Needed: 400 a year of the nut that clamps the inner rings of a camera's two pan bearings on an aluminium spindle, and carries the magnet by which the pan angle is read. With the lower bearing's inner ring face as datum (bore 20 mm, outside 23.8 mm) and depths measured down from it, the spindle's M18 × 0.75 thread runs from 0.8 to 3.8 mm, and the ring magnet, 34 × 26 × 3 mm, must have its upper face at 1.2 mm. The bearing's outer ring stands still, as does a plate 5 mm down; a sensor beside the magnet reads its field, which must not be shunted; the nut is tightened from below and takes up to 210 N when the camera is pulled upwards while still stuck to the roof.

The nut must not disturb the magnet's field, which rules out steel, and an aluminium nut could gall on the aluminium spindle. Brass C360 avoids both and turns well from bar.

It is 3.8 mm long. Over about 2.5 mm of full thread, 210 N gives roughly 210 / (π × 18 × 2.5 × 0.5) = 3 MPa in shear. Threadlocker keeps the nut from working loose as the camera turns to and fro, which would also shift the magnet and so the angle read. Only a 23 mm land touches the bearing. The rest of the face is cut back 0.4 mm, so it clears the standing outer ring.

A 25.94 mm seat centres the magnet for bonding, and a 29 mm rim sets its height at 1.2 mm below the bearing. There is no room outside for spanner flats, so two blind holes, 1.5 mm across and 2 mm deep on an 11 mm radius, take a pin spanner from below.

CAD program (build123d, mm):

```python
"""Spindle nut. Z points up, and the lower bearing's inner ring face, from which the depths are measured, is at Z = 33.8."""

import math
from build123d import *

LEAD = 0.3  # lead-in chamfer
SLIP = 0.06  # play of a pilot or a bonded seat
PAN_BEARING_Z = (33.8, 45.8)
SPINDLE_SHOULDER_D = 23
SPINDLE_LOW = 30
SPINDLE_THREAD = (18, 0.75)
NUT_D, NUT_RIM_D, NUT_RELIEF, NUT_PIN_R, NUT_PIN_D, NUT_PIN_DEEP = 26, 29, 0.4, 11, 1.5, 2
RING_MAGNET_TOP = 32.6
DOWN = (Align.CENTER, Align.CENTER, Align.MAX)


def polar(radius, degrees):
    return radius * math.cos(math.radians(degrees)), radius * math.sin(math.radians(degrees))


def around(radius, *turns):
    return [polar(radius, turn) for turn in turns]


def from_below(points, z):
    return [Location((x, y, z), (180, 0, 0)) for x, y in points]


def half_section(points):
    """The face that a round piece is revolved from, by (radius, z)."""
    with BuildSketch(Plane.XZ) as section:
        Polygon(*points, align=None)
    return section.sketch


def blind_hole(d, deep, lead=0):
    Cylinder(d / 2, deep, align=DOWN, mode=Mode.SUBTRACT)
    if lead:
        Cone(d / 2, d / 2 + lead, lead, align=DOWN, mode=Mode.SUBTRACT)


HUB_LOW = PAN_BEARING_Z[0]
NUT_RIM_Z = RING_MAGNET_TOP
NUT_PROFILE = [((NUT_D - SLIP) / 2 - LEAD, SPINDLE_LOW), ((NUT_D - SLIP) / 2, SPINDLE_LOW + LEAD), ((NUT_D - SLIP) / 2, NUT_RIM_Z), (NUT_RIM_D / 2, NUT_RIM_Z),
               (NUT_RIM_D / 2, HUB_LOW - NUT_RELIEF), (SPINDLE_SHOULDER_D / 2, HUB_LOW - NUT_RELIEF), (SPINDLE_SHOULDER_D / 2, HUB_LOW)]
NUT_PINS = around(NUT_PIN_R, 0, 180)

with BuildPart() as nut:
    revolve(half_section([(SPINDLE_THREAD[0] / 2, SPINDLE_LOW), *NUT_PROFILE, (SPINDLE_THREAD[0] / 2, HUB_LOW)]))
    with Locations(*from_below(NUT_PINS, SPINDLE_LOW)):  # for a pin spanner
        blind_hole(NUT_PIN_D, NUT_PIN_DEEP)

result = nut.part
```
